Two 6003 bearings on a turntable spindle need their inner rings held 6 mm apart. Between their outer rings sits a fixed ring of 31 mm bore, itself loose by 0.1 mm in radius; bearings and spacers go into the housing first, and the 17.01 mm spindle, with a 0.3 mm chamfer, is pressed through afterwards, so this part must lie near enough to centre for the spindle to find it unseen. It then turns with the spindle at up to 16 rpm without touching the fixed ring or the outer bearing rings, and passes on the upper ring's pressing force; 2,000 are needed a year.

A plain sleeve would drop to one side before the spindle arrives. I add a 30 mm collar, which limits the offset to 0.5 mm in the fixed ring plus that ring's own 0.1 mm, or 0.6 mm in all. The bore is 17.2 mm with 0.8 mm chamfers, so with the spindle's own chamfer it can be entered from 1.2 mm off centre.

The collar is 4 mm wide and starts 1 mm from each end, clear of the outer bearing rings. The ends are 22 mm across and touch only the inner rings.

It is turned from S235 tube. Both ends are faced square because they seat bearing rings, and both are alike, so it cannot go in the wrong way round.

The part in CadQuery (millimetres):

```python
"""Inner spacer."""

import cadquery as cq

BEARING_BORE = 17
BEARING_GAP = 6
INNER_SHOULDER = 22
SPACER_PLAY = 0.2
SPACER_COLLAR, SPACER_STEP, SPACER_LEAD = 30, 1, 0.8  # the collar centres the inner spacer to 0.6; the spindle finds it within 1.2

bore = BEARING_BORE + SPACER_PLAY
collar = (
    cq.Workplane("XY")
    .workplane(offset=SPACER_STEP)
    .circle(SPACER_COLLAR / 2)
    .extrude(BEARING_GAP - 2 * SPACER_STEP)
)
result = (
    cq.Workplane("XY")
    .circle(INNER_SHOULDER / 2)
    .extrude(BEARING_GAP)
    .union(collar)
    .cut(cq.Workplane("XY").circle(bore / 2).extrude(BEARING_GAP))
    .faces("<Z or >Z")
    .edges(cq.selectors.RadiusNthSelector(0))
    .chamfer(SPACER_LEAD)
)
```
